- Job: fill the room behind an aircraft's battery, so that it can't slide back when the aircraft is thrown. Pads can be moved to the battery's front to trim the balance.
- Battery: 1.95 kg, with an end face 74 mm wide and 56 mm high.
- Behind that face, 40.8 mm aft, stands a flat wall. It is wider than the battery, and flat from 8 to 64 mm above the battery's underside.
- Aircraft mass 6.5 kg. One pad moved from back to front may shift the balance by 3 mm at most.
- Load: the throw accelerates the battery at 15 m/s², so it presses back with 30 N.
- Dry, −10 to +40 °C; moved by hand.
- Four per aircraft, 240 a year.

The trim step sets the thickness. Moving the battery by 10 mm shifts the balance 1.95 × 10 / 6.5 = 3.0 mm, just the 3 mm allowed, so a pad can't be thicker. Four pads of 10 mm then fill 40 of the 40.8 mm.

The face is 50 × 56 mm, smaller than the battery's end, so a pad doesn't stick out past it and is easy to grip. The wall's flat begins 8 mm up, so 42 of the 50 mm bear on it: 30 N / (42 × 56 mm) = 13 kPa, light work for polyethylene foam, which also adds next to no mass.

The pad is a flat outline with 3 mm corners, cut by laser from 10 mm sheet. All four are alike, so any pad fits at either end of the battery.

CAD program (CadQuery, mm):

```python
"""Battery pad. Stops the battery against the wall of the parachute's bay in the throw"""

import cadquery as cq

BATTERY_PAD = (10, 56, 50)

result = (
    cq.Workplane("XY")
    .box(BATTERY_PAD[2], BATTERY_PAD[1], BATTERY_PAD[0], centered=(True, True, False))
    .edges("|Z")
    .fillet(3)
)
```
